When the wearer of our sitting exoskeleton walks, the knee strut has to slide freely; this part guides it. Measure from the centre of the 8 mm cross pin (along x) that it hangs on, with z up along the strut.

The strut's cylinder is 28 mm across. Seated, its top is at z −16; with the leg straight it drops 59 mm. It runs in two split plastic rings, 30 mm outside and 8 mm long, centred at z −82 and −131. The rings take their size from this part. Each has a 3.8 mm peg at front and back, 0.7 mm proud.

A plastic block, 29.7 mm across, fills the top from z −13 to 10. It bears on the pin and takes the whole sitting load. It has a pilot hole for a 2.9 mm screw in its front at z −8.5. A guard outside leaves 32.4 mm across at the pin's plane.

Sweat and dust reach it. Quantity: 1,000 a year.

The block carries the sitting load, so the sleeve only guides. A thin tube is enough: 6061-T6, 32 mm outside with a 1 mm wall, which fits inside the guard with 0.2 mm a side.

The rings close to whatever bore they sit in, so the bore sets the cylinder's play. The tube is drawn to 30 H13, and needs no boring afterwards.

It runs from z 8 to −136, 144 mm in all, and ends 1 mm below the lower ring. With the leg straight the cylinder's top is at z −75, still above the upper ring's top edge at −78, so it never leaves either ring.

The pin's holes are 8.5 mm. That play keeps the sleeve off the pin and leaves the load to the block. A 3.2 mm hole in front takes the block's screw. Two pairs of 4 mm holes receive the rings' pegs, which snap in from inside. After sawing and cross-drilling, the tube is tumbled and anodised against sweat.

CAD program (CadQuery, mm):

```python
"""Guide sleeve."""

import cadquery as cq

STRUT_PIN = 8
SLEEVE_D, SLEEVE_WALL, SLEEVE_TOP, SLEEVE_LENGTH = 32, 1, 8, 144
GLIDE_RINGS = (-82, -131)
GLIDE_PEG = (4, 0.7)
SLEEVE_SCREW = (0, -8.5)
SCREW_CLEAR = 3.2
SIDE = "YZ"  # (y, z), along X
BACK = "XZ"  # (x, z), along -Y
PLAN = "XY"  # (x, y), along Z
FAR = 80

sleeve = (
    cq.Workplane(PLAN)
    .workplane(offset=SLEEVE_TOP)
    .circle(SLEEVE_D / 2)
    .circle(SLEEVE_D / 2 - SLEEVE_WALL)
    .extrude(-SLEEVE_LENGTH)
)

strut_hole = cq.Workplane(SIDE).circle((STRUT_PIN + 0.5) / 2).extrude(FAR, both=True)
screw_hole = cq.Workplane(BACK).center(*SLEEVE_SCREW).circle(SCREW_CLEAR / 2).extrude(-FAR)
peg_holes = (
    cq.Workplane(BACK)
    .pushPoints([(0, z) for z in GLIDE_RINGS])
    .circle(GLIDE_PEG[0] / 2)
    .extrude(FAR, both=True)
)

result = sleeve.cut(strut_hole).cut(screw_hole).cut(peg_holes)
```
